This seal closes a small air piston against its cylinder in a pipette. Any leak changes the dose.

From the piston's end face upwards there is a bead 2.4 mm across and 1.1 mm long, bevelled over its first 0.7 mm; a groove 1.8 mm across and 1.2 mm long; then a 3.6 mm shoulder. The piston is a split moulding, and a fine seam runs lengthwise across bead and groove. Air must not pass along it.

The cylinder is a reamed, greased plastic bore of 4 mm, and the stroke is up to 19.4 mm. The seal may reach at most 1.5 mm beyond the piston's end. Twelve work together under one thumb, so drag should stay below 0.4 N each. It meets sample vapour and steam at 121 °C, and is changed by hand in service. 120,000 a year.

An O-ring in the groove would leave the seam as a leak path under it. The seal is therefore a closed cap: a 0.6 mm floor lies between the air and the piston's end, and the only sealing contact is with the bore.

That contact is a thin lip at the free end, 4.25 mm across in the 4 mm bore and about 0.3 mm thick. A thin lip follows the bore with little force; the drag is estimated at 0.3 N and is to be tested. The rest of the cap is 3.6 mm across and stays clear of the wall.

The cap ends 1.3 mm beyond the piston. Its 1.7 mm neck is stretched over the 1.8 mm groove and fills the length up to the shoulder, so it cannot shift on reversal.

EPDM stands steam, but it swells in mineral grease, so the bore's grease must be silicone. The cap is compression moulded and stripped off the core, which stretches the neck to 2.4 mm, about 40%. The mould parts on the lip's end face, just short of the edge, so flash stays off the sealing line.

CAD program (OpenSCAD, mm):

```openscad
// Lip seal. A closed cap over the piston's bead: no air can pass along the piston's parting line.
// z = 0 is the lip's end face; the piston's end face lies at z = SEAL_FLOOR, and its shoulder at z = SEAL_L.

$fn = 96;

BORE = 4;
BEAD_D = 2.4;
BEAD_L = 1.1;
GROOVE_D = 1.8;
SEAL_L = 3.6;
SEAL_FLOOR = 1.3;
LIP_D = BORE + 0.25;

bore = GROOVE_D / 2 - 0.05;
bead = BEAD_D / 2;
lip = LIP_D / 2;

rotate_extrude()
    polygon([
        [0, 0.7], [1.5, 0.7], [1.7, 0], [lip - 0.15, 0], [lip, 0.15], [1.95, 0.25], [1.8, 0.9], [1.8, SEAL_L], [bore, SEAL_L],
        [bore, SEAL_FLOOR + BEAD_L], [bead, SEAL_FLOOR + BEAD_L], [bead, SEAL_FLOOR + 0.7], [bead - 0.45, SEAL_FLOOR], [0, SEAL_FLOOR]
    ]);
```
